One piece, used in two places on a model airboat. Datum: its centre.
- Place A: it rides on two parallel 5 mm hardwood rods, 7.5 mm either side of the datum, and holds a third 5 mm rod that crosses midway between them at right angles. A thumb must be able to slide it along the pair; the third rod stays fixed.
- Place B: it grips one upright 5 mm rod, 7.5 mm from the datum, and can be turned on it by hand. A 4.83 mm screw, 25.4 mm long, crosses at the datum and clamps a 10 mm thick bracket in front, with a 3.2 mm nut behind.
- In place B a motor hangs over it, 7.5 mm above the screw's axis.
- Load in place B: 0.4 N of weight, about 20 mm ahead of the rod, and 0.05 N of thrust, both 7.5 mm to one side of it.
- Splashes of fresh water. 40,000 a year.

Two kinds of grip are needed in one piece: holes that slide, and a hole that stays. The two outer holes have six teeth, 4.75 mm over the tips, and a 1.4 mm slit out to the end face. The slit lets them spring, so the rod can slide or turn. The cross hole has no slit. It is 4.95 mm wide, with 0.1 mm ribs that crush on the rod.

HDPE bends at the slits without cracking. The block is 24 × 8.8 × 10 mm. Its 8.8 mm thickness leaves room for bracket and nut on the screw, and in place B it stands 5 mm above the screw's axis, 2.5 mm under the motor.

A hole across the mould's opening direction would normally need a side core. Here two U-shaped recesses from one face and a pocket from the other, 3.4 mm wide at its mouth, overlap and form it, so a plain two-plate mould is enough.

CAD program (CadQuery, mm):

```python
"""Block. Two slit holes along Z. Two recesses from above and a pocket from below overlap to form the cross hole along Y."""

import math
import cadquery as cq


def slope(degrees):
    return math.tan(math.radians(degrees))


DRAFT = 0.5
SHUT_OFF = 3  # where the steel of one mould half slides onto the other
DOWEL_D = 5
GRIP_D, CRUSH, CRUSH_FLANK = DOWEL_D - 0.25, 0.1, 50
ROOT_D, TEETH, TOOTH_WIDTH, LEAD_IN = 5.5, 6, 0.9, 0.5
PITCH = 7.5
BLOCK_LENGTH, BLOCK_THICK, BLOCK_DEPTH = 24, 8.8, 10
BLOCK_SLIT, BLOCK_POCKET = 1.4, 3.4
CROSS_D, CROSS_RIB_LENGTH, CROSS_RIB_Y, CROSS_RIB_ANGLE = DOWEL_D - 0.05, 2, 2.8, 35


def toothed_hole(depth, root=ROOT_D, grip=GRIP_D, tooth=TOOTH_WIDTH):
    """The room of a hole whose pointed teeth grip a dowel, with a lead-in at both mouths."""
    half = depth / 2
    room = cq.Workplane(obj=cq.Solid.makeCone(root / 2, root / 2 + half * slope(DRAFT), half))
    wedge = (
        cq.Workplane("XY")
        .polyline([(grip / 2, 0), (root - grip / 2, -tooth), (root - grip / 2, tooth)])
        .close()
        .extrude(half, taper=DRAFT)
    )
    for i in range(TEETH):
        room = room.cut(wedge.rotate((0, 0, 0), (0, 0, 1), i * 360 / TEETH))
    lead_in = cq.Solid.makeCone(
        grip / 2 - LEAD_IN, grip / 2 + LEAD_IN, 2 * LEAD_IN, pnt=cq.Vector(0, 0, half - 2 * LEAD_IN)
    )
    room = room.union(cq.Workplane(obj=lead_in))
    return room.union(room.mirror("XY"))


def crush_rib(length, height=CRUSH):
    """A pointed ridge along Y that stands on z = 0, with a foot sunk below it; its sloping ends lead in."""
    foot = 2 * height * slope(CRUSH_FLANK)
    ridge = (
        cq.Workplane("XZ")
        .polyline([(-foot, -height), (foot, -height), (0, height)])
        .close()
        .extrude(length, both=True)
    )
    ends = (
        cq.Workplane("YZ")
        .polyline([
            (-length / 2, -height),
            (length / 2, -height),
            (length / 2 - LEAD_IN, 2 * height),
            (LEAD_IN - length / 2, 2 * height),
        ])
        .close()
        .extrude(length, both=True)
    )
    return ridge.intersect(ends)


def u_outline(way, offset=0):
    """A U round the block's cross hole, open upward (1) or downward (-1)."""
    r, rise = CROSS_D / 2, way * BLOCK_DEPTH
    wide = r + BLOCK_DEPTH * slope(2 * DRAFT)
    return (
        cq.Workplane("XZ")
        .workplane(offset=offset)
        .moveTo(r, 0)
        .lineTo(wide, rise)
        .lineTo(-wide, rise)
        .lineTo(-r, 0)
        .threePointArc((0, -way * r), (r, 0))
        .close()
    )


def block_middle():
    """The middle third of the block's thickness, which narrows upward."""
    return (
        cq.Workplane("XY")
        .workplane(offset=-BLOCK_DEPTH / 2)
        .rect(BLOCK_LENGTH, BLOCK_POCKET)
        .extrude(BLOCK_DEPTH, taper=SHUT_OFF)
    )


def block_pocket():
    return u_outline(-1).extrude(BLOCK_THICK, both=True).intersect(block_middle())


def block_slits():
    """The lower half of the two slits, which let the outer holes spring."""
    return (
        cq.Workplane("XY")
        .workplane(offset=-BLOCK_DEPTH / 2)
        .pushPoints([(-BLOCK_LENGTH / 2, 0), (BLOCK_LENGTH / 2, 0)])
        .rect(BLOCK_LENGTH - 2 * PITCH, BLOCK_SLIT)
        .extrude(BLOCK_DEPTH / 2, taper=DRAFT)
    )


middle, pocket, slits, hole = block_middle(), block_pocket(), block_slits(), toothed_hole(BLOCK_DEPTH)
rib = crush_rib(CROSS_RIB_LENGTH)

mouth = u_outline(1, BLOCK_THICK / 2 - LEAD_IN).extrude(2 * LEAD_IN, taper=-30)
recesses = (
    u_outline(1)
    .extrude(BLOCK_THICK, both=True)
    .union(mouth)
    .union(mouth.mirror("XZ"))
    .cut(middle)
)

part = (
    cq.Workplane("XY")
    .workplane(offset=-BLOCK_DEPTH / 2)
    .rect(BLOCK_LENGTH, BLOCK_THICK)
    .extrude(BLOCK_DEPTH, taper=DRAFT)
    .cut(recesses)
    .cut(pocket)
)

# Two ribs in the floor of each recess, and two in the pocket's roof
for y, turn in ((-CROSS_RIB_Y, 0), (CROSS_RIB_Y, 0), (0, 180)):
    for side in (-1, 1):
        part = part.union(
            rib.translate((0, y, -CROSS_D / 2)).rotate((0, 0, 0), (0, 1, 0), turn + side * CROSS_RIB_ANGLE)
        )

hole = hole.rotate((0, 0, 0), (0, 0, 1), 180 / TEETH)
for x in (-PITCH, PITCH):
    part = part.cut(hole.translate((x, 0, 0)))

part = part.cut(slits).cut(slits.mirror("XY"))

result = part
```
